Bags are carried on two facing rows of hooks that swing in underneath, and this is one hook; 3,600 are needed a year. It hangs in a vertical 12.5 mm hole through a 30 mm square bar, whose centre is the datum. The bag's underside lies 134 mm below. The facing row's uprights are 404 mm away at the closest setting, in line with these, and the two rows must not touch. Bag and press together put 140 N on each hook, centred up to 128 mm in from its upright. It should slide out from under a woven sack without snagging, tolerate damp dust, and allow some height adjustment.

A round rod slips out of woven cloth best, so the hook is 16 mm 304 stainless, bent once and left bare. There is no coating for sacks to scrape off.

The foot reaches 180 mm in, which leaves 44 mm between facing tips. Its centreline is 142 below the bar's centre, so its top is at 134. The bend has a 32 mm centreline radius, twice the rod's diameter.

The top 90 mm is threaded M16, for a nut above the bar and one below. A 16 mm rod doesn't pass the bar's 12.5 mm holes, so the bar's designer is asked to make them 16.5 mm, which leaves 6.75 mm of bar on either side. With both on, there is thread left to raise the hook about 5 mm or lower it about 25, so a row can be levelled.

The weak section is the thread just under the bar: 140 N x 128 mm = 18 N·m on a 13.55 mm root is about 73 MPa. Even annealed 304 would not yield at that, but the rod is bright-drawn, which is smoother and stronger. Fatigue sets its size: each bag takes the thread from nothing to 73 MPa and back, which is ±37 MPa, and an M16 thread endures about ±45 over millions of bags. A 12 mm rod with an M12 thread would see 190 MPa, or ±95, against about ±50, and could crack under the bar. Both ends are chamfered 1.5 mm.

The model, in CadQuery:

```python
"""Tine. The origin is the bar's centre; y points up, and the foot points toward -x."""

import cadquery as cq

TINE_D = 16
TINE_UP = 55
TINE_DOWN = 142
TINE_IN = 180
TINE_BEND = 32
TINE_CHAMFER = 1.5

path = (
    cq.Workplane("XY")
    .moveTo(0, TINE_UP)
    .lineTo(0, -TINE_DOWN + TINE_BEND)
    .tangentArcPoint((-TINE_BEND, -TINE_DOWN), relative=False)
    .lineTo(-TINE_IN, -TINE_DOWN)
)

tine = (
    cq.Workplane("XZ", origin=(0, TINE_UP, 0))
    .circle(TINE_D / 2)
    .sweep(path)
    .faces("%PLANE")
    .edges()
    .chamfer(TINE_CHAMFER)
)

result = tine
```
